Beside the cabinet's door, its thin front cover narrows to a curved strip, about 13 mm wide at its lower end and 15 mm at its upper end. Support the left-hand strip and tie it to the metal door frame behind.

Datum: the frame's flat front face, with u measured left from the middle and v up the face from the door's foot. The frame is 4 mm thick and has 3.4 mm holes at about (137, 17), (202, 98) and (239, 244); the strip curves through these points. Thread-forming screws, 2.9 x 13 mm, come through from behind. Over these holes the cover's inner surface is between 19 and 23 mm in front of the frame; it is doubly curved and rolls back toward its outer edge. Adhesive may be used on the cover, never on the frame, because the cover has to come off. The door passes close by, so nothing may show past the strip's edges. A tug of 50 N is the worst load. 100 a year.

One side is flat and the other follows a doubly curved skin, so I print the piece in PA12 by laser sintering. Machining that curve would cost more, and a mould isn't worth it for 100 a year.

It is a single curved rib, 11 mm wide, running along the strip from u 115 up to v 304. That leaves 1.5 to 2 mm free at the strip's edge beside the door. At the outer edge about 2 mm is free by the top screw, but only 1.3 by the middle one and 0.6 at the rib's lower end. The rib stays hidden, but glue squeezed out there could show, so from the lower end to the top screw the adhesive is kept 2 mm back from the rib's outer edge. Its front follows the cover's inside less 0.1 mm for the adhesive, which gives a long bond for a 50 N tug.

The flat back stands on the frame and sets the cover's depth. It has three 2.3 mm pilot holes, 11 mm deep. The screws enter 9 mm, with over 4 mm of nylon on each side. Being one piece, it also holds the narrow strip to its curve.

The part in build123d (millimetres):

```python
"""Left fascia cleat. x is u and y is v; the door frame's front face lies at z = -26, and z points out toward the cover."""

import math
from functools import cache
from build123d import *

WALL = 3  # all vacuum-formed ABS covers
GLUE = 0.1  # the film in a bonded seam
PILOT = 11  # depth of the holes for 2.9 x 13 screws in nylon
TUB_HALF, TUB_WIDEST_Y, TUB_PLAN_R, TUB_WIDEST_Z, TUB_FULLNESS = 277, -330, 2450, 830, 2.85
KEEL_Z = 340
KEEL_Y = -60
KEEL_R = 2100
PROFILE = [(-441, 300), (-413, 480), (-378, 620), (-340, 745), (-287, 860), (-222, 938), (-130, 985), (0, 1001),
           (130, 1002), (250, 993), (322, 963), (358, 890), (370, 760), (368, 560), (350, 300)]
CROWN_R = 3600
BLACK_INSET = 16.6
BLACK_R = 18
DOOR_LEAN, DOOR_FOOT = 14, (0, -425, 413)
FRAME_W = -26
CLEAT_INSET, CLEAT_TURNS = 31, (31, 49, 68)
DOOR = Plane(DOOR_FOOT, x_dir=(1, 0, 0), z_dir=(0, -math.cos(math.radians(DOOR_LEAN)), math.sin(math.radians(DOOR_LEAN))))
CUT = Mode.SUBTRACT


def polar(radius, degrees):
    return radius * math.cos(math.radians(degrees)), radius * math.sin(math.radians(degrees))


def solve(error, low, high):
    """Where a rising function passes zero."""
    for _ in range(30):
        middle = (low + high) / 2
        low, high = (middle, high) if error(middle) < 0 else (low, middle)
    return low


def block(x, y, z, mode=Mode.ADD):
    """Feature: a box over three ranges."""
    with Locations((sum(x) / 2, sum(y) / 2, sum(z) / 2)):
        Box(abs(x[1] - x[0]), abs(y[1] - y[0]), abs(z[1] - z[0]), mode=mode)


def rods(d, z, points=((0, 0),), plane=Plane.XY, mode=Mode.ADD):
    """Feature: round bars over a range of a plane's normal."""
    with Locations(*[plane.location * Pos(x, y, sum(z) / 2) for x, y in points]):
        Cylinder(d / 2, abs(z[1] - z[0]), mode=mode)


def holes(d, z, points=((0, 0),), plane=Plane.XY):
    """Feature: holes over a range of a plane's normal. A tapped hole has its thread's size."""
    rods(d, z, points, plane, CUT)


def pad(sketch, z, plane=Plane.XY, mode=Mode.ADD):
    """Feature: a sketch extruded over a range of a plane's normal."""
    extrude(plane.offset(min(z)) * sketch, abs(z[1] - z[0]), dir=plane.z_dir, mode=mode)


def tub_point(y, turn, inset=0):
    """On the tub, inset under its skin. turn runs from 0 at the keel to 90 at the widest line, then on up the side."""
    def plain(y, turn):
        half, keel = TUB_HALF - (y - TUB_WIDEST_Y) ** 2 / (2 * TUB_PLAN_R), KEEL_Z + (y - KEEL_Y) ** 2 / (2 * KEEL_R)
        if turn >= 90:
            return Vector(half, y, TUB_WIDEST_Z + (turn - 90) * 8)
        down, out = polar(1, turn)
        reach = (abs(out) ** TUB_FULLNESS + down ** TUB_FULLNESS) ** (-1 / TUB_FULLNESS)
        return Vector(half * reach * out, y, TUB_WIDEST_Z - (TUB_WIDEST_Z - keel) * reach * down)
    normal = (plain(y, turn + 0.1) - plain(y, turn - 0.1)).cross(plain(y + 1, turn) - plain(y - 1, turn)).normalized()
    return plain(y, turn) + Vector(normal.X, 0, normal.Z) * (inset / (1 - normal.Y ** 2))


@cache
def profile():
    return Edge.make_spline([(0, y, z) for y, z in PROFILE])


def band_point(x, along, proud=0):
    """On the band, which is crowned across. along runs from 0 under the chin to 1 under the tail."""
    way = profile().tangent_at(along)
    return profile().position_at(along) + Vector(x, 0, 0) + Vector(0, -way.Z, way.Y) * (proud - x * x / (2 * CROWN_R))


def face_point(x, z, proud=0, rear=False):
    """On the front or the back of the band."""
    if rear:
        return band_point(x, solve(lambda s: z - band_point(x, s, proud).Z, 0.56, 1), proud)
    return band_point(x, solve(lambda s: band_point(x, s, proud).Z - z, 0, 0.5), proud)


@cache
def rim_point(turn, inset, proud, rear=False):
    """Where the inset tub meets the front or the back."""
    y = 350 if rear else -350
    for _ in range(4):
        point = tub_point(y, turn, inset)
        y = face_point(point.X, point.Z, proud, rear).Y
    return tub_point(y, turn, inset)


def closed_spline(points):
    return Wire([Edge.make_spline(points, parameters=list(range(len(points)))), Edge.make_line(points[-1], points[0])])


def both_sides(half):
    """The points of a curve that begins on the middle plane, with their mirror images ahead of them."""
    return [Vector(-p.X, p.Y, p.Z) for p in half[:0:-1]] + half


def flat(plane, points):
    return [Vector(*tuple(plane.to_local_coords(p))[:2]) for p in points]


def tub(inset):
    return Solid.make_loft([closed_spline(both_sides([tub_point(y, turn, inset) for turn in range(0, 121, 8)])) for y in range(-480, 421, 150)])


def band_section(x, proud):
    return closed_spline([band_point(x, k / 48, proud) for k in range(49)])


@cache
def pebble(inset, proud, radius):
    """The cabinet as one solid, with its edge rounded."""
    body = (tub(inset) & Solid.make_loft([band_section(x, proud) for x in range(-300, 301, 150)])).solid()
    return body.fillet(radius, body.edges())


def black_body(depth=0):
    return pebble(BLACK_INSET + depth, -depth, BLACK_R - depth)


def u_shape(points, top, corner):
    """A U through the points of its right half, closed by a straight edge at the height top."""
    with BuildSketch() as sketch:
        with BuildLine():
            curve = Spline(both_sides(points))
            Line(curve @ 0, curve @ 1)
        make_face()
        split(bisect_by=Plane((0, top, 0), z_dir=(0, -1, 0)))
        if corner:
            fillet(sketch.vertices().group_by(Axis.Y)[-1], corner)
    return sketch.sketch


def door_u(inset, plane=DOOR):
    return flat(plane, [rim_point(turn, inset, 0) for turn in range(0, 91, 6)])


def cleat_screws():
    return [tuple(flat(DOOR, [rim_point(turn, CLEAT_INSET, 0)])[0])[:2] for turn in CLEAT_TURNS]


def under_black(plane=Plane.XY):
    """Feature: trims the piece to the inside of the black panels, less a film of glue."""
    add(black_body(WALL + GLUE).moved(plane.location.inverse()), mode=Mode.INTERSECT)


@cache
def make_left_fascia_cleat():
    with BuildPart() as cleat:
        pad(u_shape(door_u(CLEAT_INSET - 5.5), 400, 0) - u_shape(door_u(CLEAT_INSET + 5.5), 410, 0), (FRAME_W, 15))
        block((115, 300), (0, 304), (-40, 20), Mode.INTERSECT)
        under_black(DOOR)
        holes(2.3, (FRAME_W, FRAME_W + PILOT), cleat_screws())
    return cleat.part


result = make_left_fascia_cleat()
```
